Surveyors swap cameras under a drone's belly by hand. This piece closes the bay and carries the camera.

Datum: x forward, y from the centreline, z up from the ground (mm).
- Bay opening: x -26 to -180, 76 wide to x -142, then 67 at x -163 and 22 at the end. The belly round it curves between z 69 and 80; the closed bay must follow it.
- Two M4 threads face down at x -33 and -172, y 0, in seats at z 84. Thumb screws: 12 long, collar 8 across.
- Camera: body 70 x 64 x 38, centred at x -102, underside at z 93. Its 62 lens reaches down to z 70.5. Two M3 holes in its front face lie at y ±20, z 110.
- Payloads on the same mount reach 2 kg, and gusts 3 g: 59 N.
- Outdoors, -10 to +40 °C; 70 a year.

The piece joins a curved hatch to an upright bracket. I print it in PA12: one piece, no tool, and the belly's curve costs nothing extra.

The hatch is a shallow pan with a 1.8 mm wall and 0.5 mm of play all round. Its outer face is the belly's own surface. Because the opening is square in front and pointed behind, it can't go in backwards.

The camera hangs by its front face on a 3 mm wall that rises to z 116. With 2 kg at 3 g, 35 mm behind that wall, the moment is 59 x 35 = 2.1 N m. Two cheeks, 2.5 mm thick, run back from the wall's edges down to the pan's rim and carry it in their own plane. They stand 3 mm clear of the camera.

A 63 mm hole passes the lens. Two 12 mm posts meet the threaded seats; each is counterbored for the screw's collar, which clamps the 6.5 mm left below the seat.

The model, in build123d:

```python
"""Payload carrier."""

import math
from functools import cache
from build123d import *

SLIDE = 0.3                    # play of the joints that are made in the field
CLEAR = {2.2: 2.6, 3: 3.4, 4: 4.5}        # clearance holes
FAR = 300                      # a cut that runs clear through
RIM_Z = 138
HULL_DRAFT = 1.5
HULL_BILGE = 20
HULL_PLAN = [(200, 49.5, 28), (-135, 49.5, 90), (-208, 21, 25)]   # x, half width, corner radius
KEEL_LINE = [(-165, 69.5), (20, 75.5), (205, 96.5)]
STERN, STERN_R = (-215, 100), 70                                  # the keel sweeps up to this point
BAY_PLAN = [(-26, 38, 8), (-142, 38, 20), (-163, 33.5, 10), (-180, 11, 8)]
BAY_SCREW_XS = (-33, -172)
BAY_SEAT_Z = 84
BAY_BOSS = 10
THUMB_COLLAR = (8, 6)
HATCH_WALL, HATCH_PLAY, HATCH_GRIP = 1.8, 0.5, 6.5
CAMERA_X = -102
CAMERA_SIZE = (70, 64, 38)
LENS_D = 62
CAMERA_SCREWS = (20, 110)
BRACKET_T, BRACKET_RIM, CHEEK_T, CHEEK_HEEL = 3, 6, 2.5, -135


def outline(corners):
    """A face through corners (u, v, radius)."""
    face = Face(Wire.make_polygon([c[:2] for c in corners]))
    for u, v, radius in corners:
        if radius:
            face = face.fillet_2d(radius, [face.vertices().sort_by_distance((u, v, 0))[0]])
    return face if face.normal_at().Z > 0 else -face


def both_sides(plan):
    return outline([*plan, *((x, -y, r) for x, y, r in reversed(plan))])


def grown(face, amount):
    return Face(face.outer_wire().offset_2d(amount)) if amount else face


def prism(face, z0, z1):
    return Solid.extrude(Pos(0, 0, z0) * face, (0, 0, z1 - z0))


def post(x, y, d, z0, z1, frame=Location()):
    return frame * Solid.make_cylinder(d / 2, z1 - z0, Plane((x, y, z0)))


def block(x0, x1, y0, y1, z0, z1, frame=Location()):
    return frame * Solid.make_box(x1 - x0, abs(y1 - y0), z1 - z0, Plane((x0, min(y0, y1), z0)))


@cache
def hull_body(inset=0.0, top=RIM_Z):
    """The hull's form: a drafted tub with a rockered bottom and round bilges."""
    grow = (top - RIM_Z) * math.tan(math.radians(HULL_DRAFT))
    with BuildPart() as tub:
        with BuildSketch(Plane.XY.offset(top)):
            add(both_sides(HULL_PLAN))
            if abs(grow - inset) > 1e-6:
                offset(amount=grow - inset)
        extrude(amount=KEEL_LINE[0][1] - top - 5, taper=HULL_DRAFT)
        with BuildSketch(Plane.XZ):
            with BuildLine():
                keel = ThreePointArc(*KEEL_LINE)
                Polyline(keel @ 1, (KEEL_LINE[-1][0], 0), (STERN[0], 0), STERN, keel @ 0)
            make_face()
            fillet(vertices().sort_by_distance((*KEEL_LINE[0], 0))[0], STERN_R)
            if inset:
                offset(amount=inset)
        extrude(amount=HULL_PLAN[0][1] + 5, both=True, mode=Mode.SUBTRACT)
        bottom = [edge for face in tub.faces() if face.normal_at().Z < -0.5 for edge in face.edges()]
        fillet([edge for edge in bottom if bottom.count(edge) == 1], HULL_BILGE - inset)
    return tub.part


def bay_outline(margin=0.0):
    return grown(both_sides(BAY_PLAN), margin)


# The hatch that closes the bay, with the camera's bracket between two cheeks that carry the full payload
wall, half, (reach, z) = CAMERA_X + CAMERA_SIZE[0] / 2, BAY_PLAN[0][1] - HATCH_PLAY, CAMERA_SCREWS
with BuildPart() as carrier:
    add(prism(bay_outline(-HATCH_PLAY), 0, BAY_SEAT_Z))
    add(hull_body(HATCH_WALL) & prism(bay_outline(-HATCH_PLAY - HATCH_WALL), 0, BAY_SEAT_Z), mode=Mode.SUBTRACT)
    with BuildSketch(Plane.XZ):
        Polygon((CHEEK_HEEL, 0), (wall + BRACKET_T, 0), (wall + BRACKET_T, z + BRACKET_RIM), (wall, z + BRACKET_RIM), (CHEEK_HEEL, BAY_SEAT_Z), align=None)
    cheeks = extrude(amount=half, both=True, mode=Mode.PRIVATE)
    add(cheeks.cut(block(CHEEK_HEEL, wall, CHEEK_T - half, half - CHEEK_T, 0, FAR)))
    add([post(x, 0, BAY_BOSS + 2, 0, BAY_SEAT_Z) for x in BAY_SCREW_XS])
    add(hull_body(), mode=Mode.INTERSECT)
    add(post(CAMERA_X, 0, LENS_D + 2 * HATCH_PLAY, 0, BAY_SEAT_Z), mode=Mode.SUBTRACT)
    for x in BAY_SCREW_XS:
        add([post(x, 0, CLEAR[4], 0, BAY_SEAT_Z), post(x, 0, THUMB_COLLAR[0] + 2 * SLIDE, 0, BAY_SEAT_Z - HATCH_GRIP)], mode=Mode.SUBTRACT)
    with BuildSketch(Plane.YZ.offset(wall)):
        with Locations((reach, z), (-reach, z)):
            Circle(CLEAR[3] / 2)
    extrude(amount=BRACKET_T, mode=Mode.SUBTRACT)

result = carrier.part
```
